A robot's turret turns ±170° on its base, and a 26 mm bundle of cables passes up its axis through a greased gear room; we need the fixed liner that keeps cables and grease apart, 300 a year. Heights count from the base face under the reducer: below it the base has a 48 mm bore, 24 mm deep, and above it the liner passes a 57 mm hollow shaft and, from 110 to 147 mm, a gear with a 53 mm bore, both turning at up to 950 rpm. A 50 mm lip seal in the turret runs on it from 147 to 156 mm and is lowered over its top, which must stand clear of the turret's roof at 165 mm but stay below 180.

The liner has to stand still in the base, clear two turning bores and give the seal a good track. I turn it from drawn C45 tube, 50.8 by 44.45 mm, so there is no long bore to drill and the cables have 18 mm to spare. Against the gear's 53 mm bore that leaves 1.1 mm all round.

The lower 23 mm are ground to 48.06 mm and pressed into the base. The step up to 50.8 mm lands on the base face and sets the height. The top 30 mm are ground to 50 mm for the seal, and end at 171 mm. Their last 4 mm taper to 46.5 mm, because the seal comes down blind with the whole turret and a square edge would cut its lip. A lip seal for 50 mm wants a lead-in that starts at 46.5 mm or less; a taper to 48 mm would end 1.5 mm too wide, and the lip could still catch. Only 0.2 mm is left between the taper and the bore's chamfer, so I round both edges of that rim to 0.15 mm. Both ends of the bore have 0.8 mm chamfers, since the cables twist against them. The tube is blackened.

The part in build123d (millimetres):

```python
"""Waist tube. Heights here count from the floor; the base face lies at z = 119."""

import math
from collections import namedtuple
from build123d import *

LEAD_IN = 0.5
CABLE_EDGE = 0.8
PRESS = 0.06
Reducer = namedtuple("Reducer", "name ratio od flange body depth pcd bolts bolt out_z out_d out_pcd out_bolts out_bolt shaft bore in_z in_d in_pcd in_bolt grams")
WAIST = Reducer("cycloidal reducer of RV-50C class, hollow, with main bearings, 490 N m", 32.54, 222, 22, 176, 22, 204, 12, 8, 46, 146, 118, 9, 10, 66, 57, -67, 84, 73, 5, (6300, 7100, 1200))
SEAL_TRACK = 30
SEAL_LEAD = (46.5, 4, 0.15)  # the taper that opens the seal's lip: across its end, long, rounding of the rim
WAIST_TUBE = (50.8, 44.45, 48, 50, 96, 290)  # stock, bore, press seat, seal track, from, to
WAIST_Z = 165


def outline(points):
    """A face through corners (u, v) or (u, v, corner radius)."""
    turns = []
    for before, here, after in zip([points[-1], *points], points, [*points[1:], points[0]]):
        corner, radius = Vector(*here[:2]), here[2] if len(here) > 2 else 0
        back, on = (Vector(*before[:2]) - corner).normalized(), (Vector(*after[:2]) - corner).normalized()
        half = math.radians(back.get_angle(on)) / 2
        reach = radius / math.tan(half)
        turns.append([corner + back * reach, corner + (back + on).normalized() * (radius / math.sin(half) - radius), corner + on * reach] if radius else [corner])
    edges = []
    for turn, following in zip(turns, [*turns[1:], turns[0]]):
        edges += [Edge.make_three_point_arc(*turn)] if len(turn) == 3 else []
        edges += [Edge.make_line(turn[-1], following[0])] if (turn[-1] - following[0]).length > 1e-6 else []
    return Face(Wire(edges))


def turned(profile, seat=Location(), mode=Mode.ADD):
    """Revolves (radius, height) corners about the seat's z axis."""
    plane = Plane(seat)
    revolve(seat * (Plane.XZ * outline(profile)), Axis(plane.origin, plane.z_dir), mode=mode)


CARRIER_Z = WAIST_Z - WAIST.out_z

stock, bore, seat, track, low, high = WAIST_TUBE
lead, lead_l, rim = SEAL_LEAD
seat_r, track_z = (seat + PRESS) / 2, high - SEAL_TRACK
with BuildPart() as tube:
    turned([(bore / 2, low + CABLE_EDGE), (bore / 2 + CABLE_EDGE, low), (seat_r - LEAD_IN, low), (seat_r, low + LEAD_IN), (seat_r, CARRIER_Z), (stock / 2, CARRIER_Z), (stock / 2, track_z), (track / 2, track_z),
            (track / 2, high - lead_l), (lead / 2, high, rim), (bore / 2 + CABLE_EDGE, high, rim), (bore / 2, high - CABLE_EDGE)])

result = tube.part
```
